A robot vacuum cleaner has one small indicator in its top, and this part closes the hole and brings the light up to it. Take the hole's axis at the underside of the cover as datum: the hole is 4.0 mm across and 1.6 mm deep, and a circuit board lies 8.7 mm below, carrying a red lamp up to 1 mm high, 2.7 mm ahead of the axis. An infrared receiver for the remote control sits on the same board and must get its signal through the part too. There is room 10 mm across under the cover. The part carries no load but must keep dust and damp fingers out; 100,000 are needed a year.

The lamp is off the hole's axis and about 8 mm down, so a plain pane would look dim. I make pane and light pipe as one moulding in deep red polycarbonate, which passes both the lamp's light and infrared.

The pane is 3.9 mm across in the 4.0 hole and stands 0.2 mm proud, with a small bevel. A flange 6.8 mm across and 1 mm thick lies against the underside, gives room for glue and stops the part from being pushed out. The moulding gate is hidden on it.

From the flange a pipe leads down and forward. It narrows from 2.7 to 1 mm front to back and ends over the lamp, 7.4 mm below the datum. That leaves 0.3 mm above a 1 mm lamp, so the two never touch. The pipe is 1.8 mm wide at the flange and has slight draft. Its faces are polished in the mould.

CAD program (FreeCAD, mm):

```python
"""Dot window."""

import math

import FreeCAD as App
import Part
from FreeCAD import Vector

SLIGHT = 0.6
TAB_SEAT = 69.7
DOT_D = 4
TOUCH_Z = 61
LAMP_Y = 2.7


def polygon(points):
    return Part.Face(Part.makePolygon(points + points[:1]))


r = DOT_D / 2
flange = Part.makeCylinder(r + 1.4, 1, Vector(0, 0, -1))
dot = Part.makeCylinder(r - 0.05, 1.5)
tip = Part.makeCone(r - 0.05, r - 0.3, 0.3, Vector(0, 0, 1.5))

foot = TOUCH_Z + 1.3 - TAB_SEAT  # a light pipe reaches down to the lamp
pipe = polygon([
    Vector(-2, 0.5, -1),
    Vector(-2, LAMP_Y - 0.6, foot),
    Vector(-2, LAMP_Y + 0.4, foot),
    Vector(-2, LAMP_Y + 0.5, -1),
]).extrude(Vector(4, 0, 0))

# the pipe's flanks narrow by the slight draft towards the lamp
top = 1.8 / 2
bottom = top - (-1 - foot) * math.tan(math.radians(SLIGHT))
flanks = polygon([
    Vector(-top, -5, -1),
    Vector(-bottom, -5, foot),
    Vector(bottom, -5, foot),
    Vector(top, -5, -1),
]).extrude(Vector(0, 10, 0))

window = flange.multiFuse([dot, tip, pipe.common(flanks)]).removeSplitter()

result = window
Part.show(result)
```
